Design the part that links twelve motor coils into a three-phase star and gives the customer three places to solder leads, at up to 5.4 A; 10,000 are needed a year. It sits on twelve bobbins whose tabs, 2.9 by 0.6 mm and 0.95 mm high, stand every 30° on a 34 mm circle about the motor's axis, and it receives 24 wire ends of 0.355 mm that start out lying outward and are then folded up and in at radius 17.6 mm, 10° to each side of every tab. A 25 mm rotor passes through the middle during assembly, and the metal housing around it has a 38 mm bore.

Twenty-four joints in so small a ring suit a circuit board: FR4 with four layers of 3 oz copper, etched, plated and routed. It needs no forming tools, which matters at 10,000 a year.

The board is 36 mm across, which keeps its edge 1 mm from the housing. Its 26 mm bore clears the rotor by 0.5 mm a side. At 1 mm thick it stands just above the 0.95 mm tabs.

Twelve slots of 3.1 by 0.8 mm take the tabs with 0.1 mm of play all round and locate the board before any wire is touched. The 24 wire notches are 0.8 mm wide and open to the rim. With closed holes, every wire would have to be threaded at once as the board came down. Open notches let the ends lie outward until the board is seated, and then swing in from the side.

The model, in CadQuery:

```python
"""Wiring board."""

import cadquery as cq

TEETH = 12
TAB_CIRCLE_R = 17
LEAD_CIRCLE_R, LEAD_ANGLE = 17.6, 10  # each end rises through a notch of the board
BOARD_D, BOARD_BORE = 36, 26
BOARD_T = 1
LEAD_NOTCH_W = 0.8  # plated, and open to the rim
LEAD_NOTCH_L = 2 * (BOARD_D / 2 - LEAD_CIRCLE_R) + LEAD_NOTCH_W
SLOT_L, SLOT_W = 3.1, 0.8


board = (
    cq.Workplane("XY")
    .circle(BOARD_D / 2)
    .circle(BOARD_BORE / 2)
    .extrude(BOARD_T)
)

slots = (
    cq.Workplane("XY")
    .polarArray(TAB_CIRCLE_R, 0, 360, TEETH)
    .slot2D(SLOT_L, SLOT_W, 90)
    .extrude(BOARD_T)
)
board = board.cut(slots)

for side in (-1, 1):
    notches = (
        cq.Workplane("XY")
        .polarArray(BOARD_D / 2, side * LEAD_ANGLE, 360, TEETH)
        .slot2D(LEAD_NOTCH_L, LEAD_NOTCH_W)
        .extrude(BOARD_T)
    )
    board = board.cut(notches)

result = board
```
